This gear turns a potentiometer that tells a home robot where its head points. The same gear must serve two places: against a 60-tooth acetal pan gear at 33.6 mm centres, and against an acetal tilt sector of 90-tooth pitch with a profile shift of -0.2, at 45.44 mm. Both have module 0.8 and a 20 degree pressure angle. Pan moves 50 degrees each way between its stops, tilt 24 degrees in all, and the potentiometer reads 300 degrees. Its 6 mm shaft has a flat 1.5 mm from the middle, and leaves 6 mm between shoulder and clip. Load is only the sensor's friction; 6,000 a year.

The pan centres give the tooth count: 2 x 33.6 / 0.8 - 60 = 24. That suits the sensor, because 100 degrees of pan becomes 100 x 60 / 24 = 250 degrees, inside its 300. Tilt uses 24 x 90 / 24 = 90 degrees.

Strength is no issue, but lost motion is. The D-shaped bore is 5.96 mm across for the 6 mm shaft, a light press that takes out the play. Tooth backlash is 0.3 mm, so the mesh stays free if the centres close up a little: by 0.2 mm at most, where the tooth tips reach the roots. The fits can use all of that, which leaves nothing for errors in the teeth. So this gear's tips must come down by 0.1 mm and its roots go 0.1 mm deeper: both meshes then keep 0.1 mm in hand, the backlash stays as it is, and the rim thins only to 1.6 mm.

I mould it in PA6, which runs well against acetal. At 6 mm wide it fills the space between shoulder and clip. A ring-shaped recess 3.5 mm deep leaves a hub and a rim of about 1.7 mm each, so the gear shrinks more evenly than a solid one. At the flat of the bore the hub is 3.2 mm thick and shrinks more, so the first mouldings must be measured for roundness.

CAD program (CadQuery, mm):

```python
"""Sensor gear."""

import math
import cadquery as cq

PRESS = 0.04
NECK_MODULE = 0.8
SENSOR_TEETH = 24
NECK_GEAR_W = 6
NECK_BACKLASH = 0.3  # the flanks would let the centres close by 0.4, but the tips reach the roots at 0.2; the fits let them stray by just that
POT_SHAFT = 6
POT_FLAT = 1.5


def sin(degrees):
    return math.sin(math.radians(degrees))


def cos(degrees):
    return math.cos(math.radians(degrees))


def tan(degrees):
    return math.tan(math.radians(degrees))


def polar(radius, degrees):
    return radius * cos(degrees), radius * sin(degrees)


def d_section(d, flat):
    """A round of diameter d with a flat, at flat from its middle, toward +y."""
    x = math.sqrt((d / 2) ** 2 - flat**2)
    return cq.Workplane("XY").moveTo(-x, flat).threePointArc((0, -d / 2), (x, flat)).close()


def toothed(module, teeth, backlash):
    """An involute gear's outline, 20 degrees, with a tooth on +x."""
    pitch = module * teeth / 2
    base, root, tip = pitch * cos(20), pitch - module * 1.25, pitch + module
    involute = lambda r: math.sqrt((r / base) ** 2 - 1) - math.acos(base / r)
    thick = module * math.pi / 2 - backlash / 2
    half = lambda r: math.degrees(thick / (2 * pitch) + involute(pitch) - involute(max(r, base)))
    flank = [base, (base + tip) / 2, tip]
    outline = cq.Workplane("XY")
    for k in range(teeth):
        rising, falling = ([polar(r, k * 360 / teeth + way * half(r)) for r in flank[::-way]] for way in (-1, 1))
        feet = [polar(root, k * 360 / teeth + way * half(root)) for way in (-1, 1)]
        outline = outline.lineTo(*feet[0]) if k else outline.moveTo(*feet[0])
        outline = (
            outline.lineTo(*rising[0])
            .threePointArc(*rising[1:])
            .lineTo(*falling[0])
            .threePointArc(*falling[1:])
            .lineTo(*feet[1])
        )
    return outline.close()


def cored(outer, inner, face, depth):
    """A ring-shaped recess in a gear's side, from the level face inward by depth."""
    slope = abs(depth) * tan(2)
    return (
        cq.Workplane("XZ")
        .polyline([(inner, face), (outer, face), (outer - slope, face + depth), (inner + slope, face + depth)])
        .close()
        .revolve(360, (0, 0, 0), (0, 1, 0))
    )


result = (
    toothed(NECK_MODULE, SENSOR_TEETH, NECK_BACKLASH)
    .extrude(NECK_GEAR_W)
    .cut(cored(6.9, 4.7, NECK_GEAR_W, -3.5))
    .cut(d_section(POT_SHAFT - PRESS, POT_FLAT).extrude(NECK_GEAR_W))
)
```
